- Steadies a water pipe where it passes through a thin casing panel.
- The pipe is 33.7 mm across and level. It passes a 36 mm hole in a steel panel 2 mm thick.
- Datum: the pipe's axis. On one side the panel's edge is folded inward, with the fold's inner face 27 mm from the axis. Above and below there is plenty of room.
- Foam lagging covers the pipe outside, right up to the panel, so the part goes inside.
- The pipe is pushed in from outside after the part is fixed. It must not rub on the panel's edge.
- Load: a few kilograms of pipe and water, and the pump's vibration.
- Condensation is likely.
- 60 a year.

The panel's hole leaves more than 1 mm all round the pipe. The collar takes over with a bore of 34.2 mm, a play of 0.5 mm, so the pipe rests in the collar and cannot reach the panel's edge. It still slides in easily.

The fold at 27 mm limits the width. I make the collar 42 mm wide, which leaves 6 mm to the fold, and 96 mm long, so that the screws sit above and below the pipe instead of beside it.

It is 3 mm thick, with four M5 threads tapped straight into it. The screws come from outside through the panel, and nobody has to hold nuts in the casing.

Cold water makes the pipe sweat, so I use 304 and leave it bare. It is cut by laser and tapped, with no bends.

The part in FreeCAD (millimetres):

```python
"""Riser collar. Holds a riser where it enters the casing.

Drawn lying flat: the level pipe runs along z, x points up, and z = 0 lies on the panel's inside.
"""

import FreeCAD as App
import Part
from FreeCAD import Vector

PIPE_D = 33.7


def both(half, middle=0):
    return middle - half, middle + half


def corners(us, vs):
    return [(us[0], vs[0]), (us[1], vs[0]), (us[1], vs[1]), (us[0], vs[1])]


collar = Part.makeBox(96, 42, 3, Vector(-48, -21, 0))
collar = collar.makeFillet(6, [e for e in collar.Edges if e.BoundBox.ZLength > 2.9])

bore = Part.makeCylinder((PIPE_D + 0.5) / 2, 3)
taps = [Part.makeCylinder(5 / 2, 3, Vector(u, v, 0)) for u, v in corners(both(36), both(14))]
collar = collar.cut([bore, *taps])

result = collar
Part.show(result)
```
